- Holds an infrared diode upright under an encoder's glass disc, on a metal deck. Datum: the diode's axis at the deck's surface.
- Diode: metal can 4.7 mm across and 4.6 high over all, with a base flange 5.4 across and 0.3 thick, and a 4 mm lens 1.2 high on top. Its legs point down through a window in the deck, 5 mm wide.
- Deck: two M2 threads, 6.2 mm each side of the axis.
- The disc turns 10.3 mm above the deck. Its hub's flange comes within 5.5 mm of the axis, from 8.3 mm up.
- The can must not touch the deck.
- About 105 °C, no load but vibration.
- 5,000 a year.

A moulded part holds the can and insulates it in one piece. Black PBT with 30% glass stands 105 °C. It does not shade the diode: the metal can lets no light out at its side, and the lens stands 0.9 mm above the holder.

It is a small tower, 7.8 mm across at the foot and 8 mm high, with two ears 2 mm thick for the screws. The diode goes in from below until its flange meets a shoulder at 3.4 mm. The shoulder only stops it from rising, so epoxy that stands 105 °C is run round the flange from below to hold it there; loose, the diode would drop 3.1 mm and touch the deck. Shoulder and epoxy fix its height: the lens ends 8.9 mm above the deck, 1.4 mm under the disc, and the can stays clear of the metal. Above the shoulder the bore is 4.8 mm, close enough to keep the 4.7 mm can upright.

Two mould pins meet at the shoulder, so neither half of the bore needs a side action. The outside and the ears are drafted 1°.

CAD program (build123d, mm):

```python
"""Lamp holder. The diode is pushed in from below, up to its flange."""

from math import radians, tan
from build123d import *

DRAFT = 1
M2_HOLE = 2.4
HOLDER_D, HOLDER_H, HOLDER_EAR_T, HOLDER_PITCH, LED_SEAT = 7.8, 8, 2, 12.4, 3.4
LED_D = 4.7
LED_FLANGE_D = 5.4
UP = (Align.CENTER, Align.CENTER, Align.MIN)


def slope(angle):
    return tan(radians(angle))


def section(*points):
    """Half a section through the axis, from (radius, height) points; a third size rounds that corner."""
    with BuildSketch(Plane.XZ) as half:
        Polygon(*[p[:2] for p in points], align=None)
        for r, z, rounding in (p for p in points if len(p) > 2):
            fillet(half.vertices().sort_by_distance((r, z))[0], rounding)
    return half.sketch


r, lean = HOLDER_D / 2, slope(DRAFT)
wide, narrow = LED_FLANGE_D / 2 + 0.1, LED_D / 2 + 0.05
with BuildPart() as holder:
    with BuildSketch():
        SlotCenterToCenter(HOLDER_PITCH, 5, rotation=90)
    extrude(amount=HOLDER_EAR_T, taper=DRAFT)
    Cone(r, r - HOLDER_H * lean, HOLDER_H, align=UP)
    revolve(section((0, 0), (wide + LED_SEAT * lean, 0), (wide, LED_SEAT), (narrow, LED_SEAT), (narrow + 0.05, HOLDER_H), (0, HOLDER_H)), Axis.Z, mode=Mode.SUBTRACT)
    with GridLocations(0, HOLDER_PITCH, 1, 2):
        Hole(M2_HOLE / 2)

result = holder.part
```
